- 20,000 a year, one per switch: the pane in a fuse switch's front cover. Users see three fuse links through it and test voltage with a thin probe.
- Datum: centre of the cover's recess floor, y toward the handle. The recess is 210.8 x 144.8 mm and 2 mm deep.
- Three openings in the floor, 20 x 144.5 mm, at x = 0 and ±82. Their end walls are 8 mm deep, with free space behind. The floor also has two slots, 3 x 7.5 mm, at x = ±102, y = 7.5.
- Probe axes in each opening: y = -51.5, -37.5, 30 and 52.
- Behind each opening sit two live steel holders, 5.7 to 7.2 mm below the floor, split by an 8 mm central gap. They must not slide toward the handle; their ends there are at y = -21.5 and 46. Their metal comes within 2.8 mm of the axes at -37.5 and 30.
- Live metal to front: at least 8 mm of air. A 12 mm finger must touch nothing live.
- Hands press on it, and the holders push lightly.
- Indoors, -25 to 55 °C, near 48 W fuses and switching arcs; it must not keep burning.

Clear, tough and slow to burn: that points to flame-retardant polycarbonate. Acrylic is as clear, but it burns and is brittle for snap hooks. Injection moulding forms pane, hooks, collars and keys in one shot.

The pane is 210 x 144 x 2 mm, flush in its recess with 0.4 mm of play all round. The recess floor carries most of it, so 2 mm has to span little more than the 20 mm openings. Two pegs enter the floor's slots.

Twelve 2.5 mm holes admit a probe but no finger. A plain pane would leave 2 + 5.9 = 7.9 mm of air to the nearest holder, just too little. Collars 3.5 mm long behind the holes make it 5.5 + 2.7 = 8.2 mm.

Six hooks, one at each end of every opening, snap behind the 8 mm end walls. They are 1.4 mm thick at the root and bend about 0.8 mm on the way in, roughly 2.5 % strain, which polycarbonate takes.

Two keys stand behind each holder's handle-side end. They reach 7 mm below the floor, across 1.3 mm of the holder's 1.5 mm thickness, and stop it from sliding out.

CAD program (CadQuery, mm):

```python
"""Window. The brief's datum, the centre of the recess floor, is at (0, 1, 135) here; z points to the front."""

from math import radians, tan
import cadquery as cq

DRAFT = 0.5
PITCH = 82
POLES = (-PITCH, 0, PITCH)
SIDES = (-1, 1)
BLADE_Z = 57
LUG_Z = BLADE_Z + 60
LUG_H = 10
WALL = 3
FACE = 137
PANE_W, PANE_L, PANE_T, PANE_Y = 210, 144, 2, 1
SEAT = FACE - PANE_T
CEILING = SEAT - WALL
STRIP_W = 20
SILL_Z = 127
PROBE_Y, LUG_PROBE_Y, RING_R = (-50.5, 53), (-36.5, 31), (6, 8)
COLLAR_D, COLLAR_H = 5, 3.5  # behind the probe holes, for 8 of air and 14 of creepage from the live holders to the front
DOT_X, DOT_Y = 63, -12.5
PANE_HOOK_W, PANE_BARB_Z = 8, SILL_Z - 0.1
PEG_X, PEG_Y = 102, 8.5
HOLDER_Y = {1: 25, -1: -42.5}  # their backs; the upper holder alone locates a link
HOLDERS = [(x, y) for x in POLES for y in HOLDER_Y.values()]
ROOF_Y = (4.5, 22)
ROOF_GAP = 8
ROOF_Z = LUG_Z + LUG_H + 0.8
KEY_L = 4


def drafted(sketch, start, end, angle=DRAFT):
    """Extrudes a sketch on XY from one height to another, narrowing by the draft."""
    body = sketch.extrude(abs(end - start), taper=angle)
    if end < start:
        body = body.mirror("XY")
    return body.translate((0, 0, start))


def web(points, xs, z, angle=DRAFT):
    """A (y, z) outline that fills xs at height z; it narrows upward by the draft, or downward if that is negative."""
    bottom, top = min(p[1] for p in points) - 1, max(p[1] for p in points) + 1
    low, high = (tan(radians(angle)) * (level - z) for level in (bottom, top))
    sides = (
        cq.Workplane("XZ")
        .polyline([(xs[0] + low, bottom), (xs[1] - low, bottom), (xs[1] - high, top), (xs[0] + high, top)])
        .close()
        .extrude(PANE_L, both=True)
    )
    return cq.Workplane("YZ").polyline(points).close().extrude(PANE_W, both=True).intersect(sides)


edge, probes = PANE_L / 2, [(x, y) for x in POLES for y in PROBE_Y + LUG_PROBE_Y]

plate = cq.Sketch().push([(0, PANE_Y)]).rect(PANE_W, PANE_L).reset().vertices().fillet(2)
pane = drafted(cq.Workplane("XY").placeSketch(plate), SEAT, FACE)

collars = cq.Workplane("XY").pushPoints(probes).circle(COLLAR_D / 2)
pane = pane.union(drafted(collars, SEAT, SEAT - COLLAR_H))
pane = (
    pane.faces(">Z")
    .workplane(origin=(0, 0, FACE))
    .pushPoints(probes)
    .cskHole(2.5, 4, 100, depth=PANE_T + COLLAR_H)
)

rings = (
    cq.Workplane("XZ")
    .pushPoints([(radius, 0) for radius in RING_R])
    .circle(0.5)
    .revolve(360, (0, 0, 0), (0, 1, 0))
)
for x in POLES:
    for y in PROBE_Y:
        pane = pane.cut(rings.translate((x, y, FACE + 0.1)))

dots = cq.Workplane("XY").pushPoints([(side * DOT_X, DOT_Y) for side in SIDES]).circle(2)
pane = pane.cut(drafted(dots, FACE, FACE - 0.4, 55))

slots = cq.Workplane("XY").pushPoints([(side * (PEG_X - 4.5), PEG_Y) for side in SIDES]).rect(4, 14)
pane = pane.cut(drafted(slots, FACE, SEAT))

pegs = cq.Workplane("XY").pushPoints([(side * PEG_X, PEG_Y) for side in SIDES]).rect(1.6, 7)
pane = pane.union(drafted(pegs, SEAT, CEILING))

# these keys keep the holders on their ledges
key_x = (ROOF_GAP / 2 + 0.5, STRIP_W / 2 - 0.4)
keys = (
    cq.Workplane("XY")
    .pushPoints([(x + side * sum(key_x) / 2, y + ROOF_Y[1] + 0.2 + KEY_L / 2) for x, y in HOLDERS for side in SIDES])
    .rect(key_x[1] - key_x[0], KEY_L)
)
pane = pane.union(drafted(keys, SEAT, ROOF_Z + 0.2))

barb = PANE_BARB_Z
hook = web(
    [(edge - 1.4, SEAT), (edge - 1.1, barb - 2.5), (edge - 0.1, barb - 2.5), (edge + 1, barb - 0.5), (edge + 1, barb), (edge + 0.1, barb), (edge, SEAT)],
    (-PANE_HOOK_W / 2, PANE_HOOK_W / 2),
    SEAT,
    -3,
)
for x in POLES:
    for turn in (0, 180):
        pane = pane.union(hook.rotate((0, 0, 0), (0, 0, 1), turn).translate((x, PANE_Y, 0)))

result = pane
```
